- Connects the minus pole of a CR2032 to the circuit board above it, in a small remote.
- Datum: the cell's axis at the board's underside, in mm.
- The pole is a flat face, ⌀17.6, 1.1 below the board.
- The board is 1 thick, with a plated slot, 4.2 × 1.2, centred 6.2 from the axis and lying across the radius. The contact is soldered there.
- Everything below the board stays within ⌀20 round the axis.
- Press with 1 N or more, for 15 mA, and keep doing so after many cell changes. The cell comes straight up from below.
- 200,000 a year.

Only 1.1 mm is free, too little for a coil spring, so a flat leaf does it: phosphor bronze strip, 0.3 mm thick and 3 mm wide, stamped and bent, then nickel plated.

A leg goes through the slot and a 2 mm foot lies on the board, so the solder doesn't carry the bending alone. From the foot the arm runs 9.5 mm down at 10 degrees, across the cell's axis. It reaches 2.0 mm below the board when free, and the cell pushes it back by 0.9 mm.

Over a 9.7 mm lever the force is 3 × 110,000 × 0.00675 × 0.88 / 9.7³ = 2.1 N. The stress at the root is about 460 MPa, which hard-rolled strip takes without setting.

That force is for a cell 3.2 mm high. A CR2032 may be only 2.9, which leaves 0.58 mm and 1.4 N, and a bend one degree short takes off another 0.4 N. Hence the 10 degrees: an arm drawn at 9 would give the shortest cell 1.0 N, with nothing over for the bend.

A thumb can also push the cell on. If only the leaf stopped it, the leaf's tip would meet the board at some 1.5 mm. From 1.13 mm on, the flat pole would lie on the arm and bear ever nearer the root, in the end only 3.8 mm from it. The stress would then be 2 × 110,000 × 0.175 × 0.15 / 3.8 = 1,520 MPa, so the strip would set and the leaf lose force for good.

The housing's designer is therefore asked for a ledge over the cell's rim, 1.2 mm below the board and ⌀18.4 inside, which clears the pole and the leaf. The rim lies 0.3 mm lower than the pole, so the ledge stops the pole 0.9 mm below the board. A thumb then bends the leaf by 1.08 mm at most, at about 570 MPa, which hard strip with a yield point of 600 MPa or more takes.

The last 1.2 mm is bent back parallel to the board. The cell therefore meets a smooth bend and not a cut edge. It touches about 6 mm from the axis, well inside the pole.

The part in OpenSCAD (millimetres):

```openscad
// Minus contact, drawn upside down: +z points down at the cell. The origin lies on the board's underside, where the arm leaves the foot; the cell's axis is at x = 3.6.

$fn = 96;

CONTACT_T = 0.3;
CONTACT_W = 3;
CONTACT_FOOT = 2;
CONTACT_R = 0.9;
LEG = 0.8;
MINUS_ARM = 9.5;
MINUS_TIP = 1.2;
MINUS_ANGLE = 10;  // leaves the shortest cell 1 N even if the bend is a degree short
MINUS_RUNS = [[MINUS_ANGLE, MINUS_ARM], [-MINUS_ANGLE, MINUS_TIP]];

function along(a) = [cos(a), sin(a)];
function normal(a) = [-sin(a), cos(a)];

// Cross-sections of the strip, each a point on its lower face and a heading.
function bend(at, angle) =
    let (
        pivot = angle > 0 ? CONTACT_T + CONTACT_R : -CONTACT_R,
        centre = at[0] + pivot * normal(at[1]),
        steps = ceil($fn * abs(angle) / 360)
    )
    [for (i = [1:steps])
        let (a = at[1] + angle * i / steps)
        [centre - pivot * normal(a), a]];

function sections(at, runs, i = 0) =
    i == len(runs) ? [at] :
    let (
        arc = bend(at, runs[i][0]),
        last = arc[len(arc) - 1],
        end = [last[0] + runs[i][1] * along(last[1]), last[1]]
    )
    concat([at], arc, sections(end, runs, i + 1));

// Strip whose foot lies on z = 0 behind the origin, with a leg down from its heel; each run is a bend's angle and the straight after it.
module bent_strip(width, runs) {
    heel = [-CONTACT_FOOT - CONTACT_R, -CONTACT_R];
    strip = concat(
        [[heel - [0, LEG], 90]],
        sections([heel, 90], concat([[-90, CONTACT_FOOT]], runs))
    );
    rotate([90, 0, 0])
        linear_extrude(width, center = true)
            polygon(concat(
                [for (s = strip) s[0]],
                [for (i = [len(strip) - 1:-1:0])
                    strip[i][0] + CONTACT_T * normal(strip[i][1])]
            ));
}

bent_strip(CONTACT_W, MINUS_RUNS);
```
